Three of these fingers close round a ball or apple when a toy grabber's trigger is pulled. Make 300,000 a year, at toy cost.

Datum: X outward, Y up from the fingertip's level.

- Fixed hook at x = 0, y = 116 to 121.5. Moving hook at x = -19, y = 79 to 84.5, rising 24 mm. Each has a slot 2.5 x 7.55 mm, open to one side, with a sprung barb that narrows the mouth to 1.4.
- At rest the tip stands near x = 38. After about 20 mm of pull it should come level with the claw's axis, at x = -38 for one finger and about -33 for the others.
- Hold objects of 67 to 75 mm and up to 150 g without slipping.
- Pull on the moving hook up to 50 N.
- Three fingers together must return a slide of 0.35 N, in any attitude.
- Fitted by hand, without tools.

A jaw with pins, a link and a spring would do this, but one flexible moulding costs far less. It is TPU of Shore 50 D, soft enough to bend and stiff enough to push.

Two strips meet at the tip and are joined by four rungs. Lifting the inner strip against the fixed outer one curls the finger inward. The outer strip is in compression, so it is 2.7 mm thick, with a keel 8 mm deep from the last rung toward its root. The inner one is 1.8 mm. At its root the section is 1.7 x 7 mm, so 50 N makes 4.2 MPa.

Each root is a 2.2 mm neck between two shoulders, which snaps sideways into its hook. The inner one is moulded 1.2 mm too low. Fitting it preloads the finger, and three together press the slide back with about 1 N.

Eleven suckers, 0.8 mm high, line the gripping face. The mould parts in the middle plane and draws through the ladder's openings.

The part in build123d (millimetres):

```python
"""Finger. X outward, Y up, the same on both sides of Z = 0."""

import functools
import math
from build123d import *

WALL = 1.5
DRAFT = 1  # degrees
FINE_DRAFT = 0.6  # on ribs, bores and sliding faces
LENGTH = 450
GRIP_H = 121
SOCKET_L = 34
TRIGGER_GAP = 0.5
ROD_END = 26.5  # from the loop to the rod's rear end
STEM_L = 217
ROD_L = 250
HUB_H = 30
CAP_SEAT = 0.5
CAP_HOOK_DROP = 0.5
ROOT_SPAN = 19  # from the hub's hook inward to the cap's
HOOK_H = 5.5
TAB_T = 2.2
TAB_W = 7
SHOULDER_T = 2.5
SHOULDER_L = 6.4
SHOULDER_PLAY = 0.2
NECK_L = 2  # the neck that bends at the outer root
PRELOAD = 1.2  # the inner tab is moulded so far beyond its hook, and its shoulder is drawn into it: fitted, the three fingers hold the slide on its stop with 1 N
OUTER_T, INNER_T = 2.7, 1.8  # the outer strip is pushed and the inner one pulled
FINGER_ROOT_W, FINGER_TIP_W, FLARE, TIP_L = 16, 8, 38, 10
OUTER_BOW, INNER_BOW = 4, 2.5
RUNGS = [(25, 27, 8, 1.8), (42, 44, 9, 1.8), (60, 62, 10, 2), (77, 80, 10, 2)]  # from the tip along the outer and the inner strip, width, thickness at the ends
RUNG_BELLY = 0.4  # so much thicker in the middle
WEB_L = 2  # the web that bends at the inner root
KEEL_FROM, KEEL_RAMP, KEEL_TO, KEEL_H, KEEL_T = 78, 6, 114, 8, 1.8
RIDGES, RIDGE_FIRST, RIDGE_PITCH, RIDGE_D = 12, 7.5, 9.5, 1.3
PADS = [(6, 3.2), (12, 6.4), (18.5, 4.4), (26.5, 8), (35, 5), (43.5, 9), (52, 5), (60.5, 9), (69, 5), (77.5, 9), (86, 5)]  # suckers: from the tip, diameter
PAD_H, PAD_DRAFT = 0.8, 20
SOCKET_Z = LENGTH - GRIP_H + SOCKET_L
TRIGGER_Z = SOCKET_Z + TRIGGER_GAP
ROD_Z = TRIGGER_Z - ROD_END
CUP_Z = SOCKET_Z - STEM_L
HUB_Z = CUP_Z - HUB_H
CAP_Z = ROD_Z - ROD_L - WALL - CAP_SEAT
OUTER_TAB = Vector(0, HUB_Z + HOOK_H / 2 + SHOULDER_PLAY)  # its lower shoulder bears on the hook
INNER_TAB = Vector(-ROOT_SPAN, CAP_Z - CAP_HOOK_DROP - HOOK_H / 2 - SHOULDER_PLAY - PRELOAD)
TAB_REACH = HOOK_H / 2 + SHOULDER_PLAY + SHOULDER_T
INNER_HINGE = INNER_TAB - Vector(0, TAB_REACH + WEB_L / 2)
FAR = 300  # longer than any piece


def rounded(corners):
    """A polygon whose corners (x, y, radius) are rounded."""
    with BuildSketch() as shape:
        Polygon(*[corner[:2] for corner in corners], align=None)
        for x, y, radius in corners:
            if radius:
                fillet(shape.vertices().sort_by_distance((x, y, 0))[0], radius)
    return shape.sketch


def both_sides(right):
    """The corners of a right half, and their mirror image, counter-clockwise."""
    return counter_clockwise(right + [(-x, y, radius) for x, y, radius in reversed(right)])


def counter_clockwise(corners):
    """The corners in counter-clockwise order."""
    area = sum(a[0] * b[1] - b[0] * a[1] for a, b in zip(corners, corners[1:] + corners[:1]))
    return corners if area > 0 else corners[::-1]


def strip(width, y0, y1, x=0, radius=0):
    """A rectangle about x, from y0 to y1."""
    return rounded([(x - width / 2, y0, radius), (x + width / 2, y0, radius), (x + width / 2, y1, radius), (x - width / 2, y1, radius)])


def drafted(sketch, start, end, angle=DRAFT):
    """The sketch drawn along Z from start to end, narrowing as it goes; a negative angle widens it."""
    way = (0, 0, math.copysign(1, end - start))
    with BuildPart() as prism:
        extrude(Pos(0, 0, start) * sketch, abs(end - start), dir=way)
        draft([face for face in prism.faces() if abs(face.normal_at().Z) < 0.5], Plane((0, 0, start), z_dir=way), angle)
    return prism.part


def cone(diameter, start, end, angle=DRAFT):
    """A round pin along Z that has its diameter at start and narrows toward end; a negative angle widens it."""
    radii = [diameter / 2, diameter / 2 - abs(end - start) * math.tan(math.radians(angle))]
    with BuildPart() as pin:
        with Locations((0, 0, (start + end) / 2)):
            Cone(*(radii if end > start else radii[::-1]), abs(end - start))
    return pin.part


@functools.cache
def finger_lines():
    """Centre lines of the outer and the inner strip, each from the tip to its root."""
    tip = Vector(FLARE, INNER_T / 2 + 0.7)
    outer_root = OUTER_TAB - Vector(0, TAB_REACH + NECK_L)
    inner_root = INNER_HINGE - Vector(0, WEB_L / 2 + INNER_T / 2)
    with BuildLine(mode=Mode.PRIVATE):
        outer = SagittaArc(tip, outer_root, OUTER_BOW)
        inner = SagittaArc(tip - Vector(1, 0.7), inner_root, INNER_BOW)
    return outer.edge(), inner.edge()


def on_strip(line, distance):
    """The frame at a distance from the tip: Y along the strip toward its root, X outward."""
    way = line.tangent_at(distance / line.length)
    return Location(line.position_at(distance / line.length), (0, 0, math.degrees(math.atan2(-way.X, way.Y))))


def half_pad(diameter):
    """Half a sucker above Z = 0, along -X from the inner strip's centre line. Its top is drafted from the parting."""
    top = INNER_T / 2 + PAD_H
    with BuildPart() as pad:
        add(Rot(0, -90, 0) * cone(diameter, INNER_T / 2 - 0.4, top + 0.2, PAD_DRAFT))
        add(drafted(strip(2 * top, -diameter, diameter), 0, diameter), mode=Mode.INTERSECT)
    return pad.part


outer, inner = finger_lines()
along = ((outer @ 1 + inner @ 1) / 2 - outer @ 0).normalized()
root = (outer @ 1 - outer @ 0).dot(along) + OUTER_T
with BuildSketch() as strips:
    SlotArc(outer, OUTER_T)
    SlotArc(inner, INNER_T)
    Polygon(inner @ 0, outer @ 0, on_strip(outer, TIP_L).position, on_strip(inner, TIP_L).position, align=None)
    with Locations(*[on_strip(outer, RIDGE_FIRST + k * RIDGE_PITCH) * Pos(OUTER_T / 2 - 0.15, 0) for k in range(RIDGES)]):
        Circle(RIDGE_D / 2)
width = rounded(both_sides([(FINGER_TIP_W / 2, -0.8, FINGER_TIP_W / 2 - 0.3), (FINGER_ROOT_W / 2 - 0.5, inner.length - 8, 0), (FINGER_ROOT_W / 2, root, 3)]))
with BuildPart() as finger:
    # two strips that meet at the round tip, ridged on the back and narrowing toward the tip
    add(drafted(strips.sketch, 0, FINGER_ROOT_W / 2 + 0.5, FINE_DRAFT))
    extrude(Plane(outer @ 0, x_dir=(0, 0, 1), z_dir=Vector(0, 0, 1).cross(along)) * width, FAR, both=True, mode=Mode.INTERSECT)
    # four rungs, thinner at their ends
    for on_outer, on_inner, rung_w, rung_t in RUNGS:
        a, b = on_strip(outer, on_outer).position, on_strip(inner, on_inner).position
        span, thin, thick = (a - b).length / 2, rung_t / 2, (rung_t + RUNG_BELLY) / 2
        plan = rounded(both_sides([(thin, -span, 0), (thin, -span / 2, 0), (thick, -span / 4, 0), (thick, span / 4, 0), (thin, span / 2, 0), (thin, span, 0)]))
        add(drafted(Plane((a + b) / 2, x_dir=(a - b).cross(Vector(0, 0, 1)), z_dir=(0, 0, 1)) * plan, 0, rung_w / 2, FINE_DRAFT))
    # a keel stiffens the outer leg from the last rung to its root
    keel = [on_strip(outer, s) * Pos(-depth, 0) for s, depth in ((KEEL_FROM, 0), (KEEL_FROM + KEEL_RAMP, KEEL_H), (KEEL_TO - 3, KEEL_H), (KEEL_TO, 0), ((KEEL_FROM + KEEL_TO) / 2, 0))]
    add(drafted(rounded(counter_clockwise([(p.position.X, p.position.Y, 0) for p in keel])), 0, KEEL_T / 2))
    # each root is a neck between two shoulders
    for middle, web, length in ((OUTER_TAB, TAB_T, NECK_L), (INNER_TAB, INNER_T - 0.1, WEB_L + INNER_T / 2)):
        with BuildSketch(mode=Mode.PRIVATE) as tab:
            add(strip(TAB_T, -TAB_REACH + 0.5, TAB_REACH - 0.5))
            add(strip(web, -TAB_REACH - length, -TAB_REACH + 0.5))
            for y in (-TAB_REACH, TAB_REACH - SHOULDER_T):
                add(strip(SHOULDER_L, y, y + SHOULDER_T, radius=0.5))
        add(drafted(Pos(middle) * tab.sketch, 0, TAB_W / 2, FINE_DRAFT))
    # suckers on the gripping face
    for distance, diameter in PADS:
        add(on_strip(inner, distance) * half_pad(diameter))
    mirror(about=Plane.XY)

result = finger.part
```
